Holds the pilot's camera behind a small round window in a drone's crown. Origin at the body's centre, y forward, z up.

- Camera: 19 mm wide case, 8 g, with two M2 threads in each side, 5 mm apart across the line of sight. The lens's entrance pupil is 8.5 mm ahead of them.
- The pupil must stay at y = 15.3, z = 42.2 while the camera is tilted from 30 to 55° up, with a stop at each end.
- The crown's flat bosses are at z = 40. M3 screws come down through them at x = ±17.7, y = 2 and y = -11.6.
- A crash at 100 g puts 8 N on the camera.
- Dry inside; 300 a year, no tooling.

A plain hinge at the camera's side threads would swing the pupil 3.7 mm over the 25° range. The pupil itself lies in front of the case, which has no thread there to pivot on.

Both threads on a side are 8.86 mm from the pupil, so one arc slot of that radius guides both screws. The slot is 2.4 mm wide, and its length lets the screws travel exactly 25° before they meet its ends. No separate stops are needed.

The slots are cut in two cheeks, 2 mm thick and 19 mm apart, which the camera's screws clamp. A bridge 6 mm wide and 2.5 thick joins them behind the camera. Four bosses with 4 mm bores for M3 inserts reach out to the crown's screws.

Loads are slight and the shape has features in several directions, so it is sintered in PA12 without a tool.

The part in CadQuery (millimetres):

```python
"""Camera bracket. Two cheeks and a bridge that hang on the four top screws. Each cheek's slot is an arc about the lens's pupil"""

import math
import cadquery as cq

RIM = 1.4
INSERT_D = 4
INSERT_L = 4
LENS_Y, LENS_Z, LENS_TILT = 18.5, 45.4, 45
TOP_X, TOP_SEATS = 17.7, ((2, 43.8), (-11.6, 42.3))  # top screws: across, then (along, height)
TOP_BOSS_Z = 40
CAMERA_W = 19
CAMERA_HOLES = 5
PUPIL = 8.5
PIVOT_DEPTH, M2_HOLE = 4.5, 2.4  # the camera tilts about its pupil, which so stays in the middle of the window
TILT_LOW, TILT_HIGH = 30, 55
CHEEK_T = 2
BRIDGE_W = 6

tilt = math.radians(LENS_TILT)
pivot = cq.Vector(LENS_Y - PIVOT_DEPTH * math.cos(tilt), LENS_Z - PIVOT_DEPTH * math.sin(tilt))
(front, _), (rear, _) = TOP_SEATS
low = TOP_BOSS_Z - INSERT_L
radius = math.hypot(PUPIL, CAMERA_HOLES / 2)
spread = math.degrees(math.atan(CAMERA_HOLES / 2 / PUPIL) - (M2_HOLE - 2) / 2 / radius)
cheek_plane = cq.Plane(origin=(CAMERA_W / 2, 0, 0), xDir=(0, 1, 0), normal=(1, 0, 0))


def swing_slot(width):
    """Arc slot about the pivot, as thick as the cheek"""
    start, end = 180 + TILT_LOW - spread, 180 + TILT_HIGH + spread
    middle, half = (start + end) / 2, width / 2

    def at(r, angle, ahead=0):
        c, s = math.cos(math.radians(angle)), math.sin(math.radians(angle))
        return pivot.x + r * c - ahead * s, pivot.y + r * s + ahead * c

    return (
        cq.Workplane(cheek_plane)
        .moveTo(*at(radius + half, start))
        .threePointArc(at(radius + half, middle), at(radius + half, end))
        .threePointArc(at(radius, end, half), at(radius - half, end))
        .threePointArc(at(radius - half, middle), at(radius - half, start))
        .threePointArc(at(radius, start, -half), at(radius + half, start))
        .close()
        .extrude(CHEEK_T)
    )


outline = [
    (rear - 3.5, TOP_BOSS_Z),
    (pivot.x - radius, TOP_BOSS_Z),
    (pivot.x - 2, pivot.y - radius - 2.5),
    (front, pivot.y - radius - 2.5),
    (rear + 3, low - 1.5),
    (rear - 3.5, low - 1.5),
]
bracket = (
    cq.Workplane(cheek_plane)
    .placeSketch(cq.Sketch().polygon(outline + outline[:1]).vertices().fillet(1))
    .extrude(CHEEK_T)
    .union(swing_slot(M2_HOLE + 2 * CHEEK_T))
    .cut(swing_slot(M2_HOLE))
)

inner = CAMERA_W / 2 + 1
for along, under, width in ((front, low, 4), (rear, low - 1.5, BRIDGE_W)):  # the rear screws sit lower
    height = TOP_BOSS_Z - under
    arm = cq.Workplane("XY", origin=(inner, along, under)).box(
        TOP_X - inner, width, height, centered=(False, True, False)
    )
    bore = cq.Workplane("XY", origin=(TOP_X, along, under)).circle(INSERT_D / 2).extrude(height)
    boss = (
        cq.Workplane("XY", origin=(TOP_X, along, under))
        .circle(INSERT_D / 2 + RIM)
        .extrude(height)
        .union(arm)
        .cut(bore)
    )
    bracket = bracket.union(boss)

bridge = cq.Workplane("XY", origin=(0, rear, low - 1.5)).box(
    inner, BRIDGE_W, 2.5, centered=(False, True, False)
)
bracket = bracket.union(bridge).mirror("YZ", union=True)

result = bracket
```
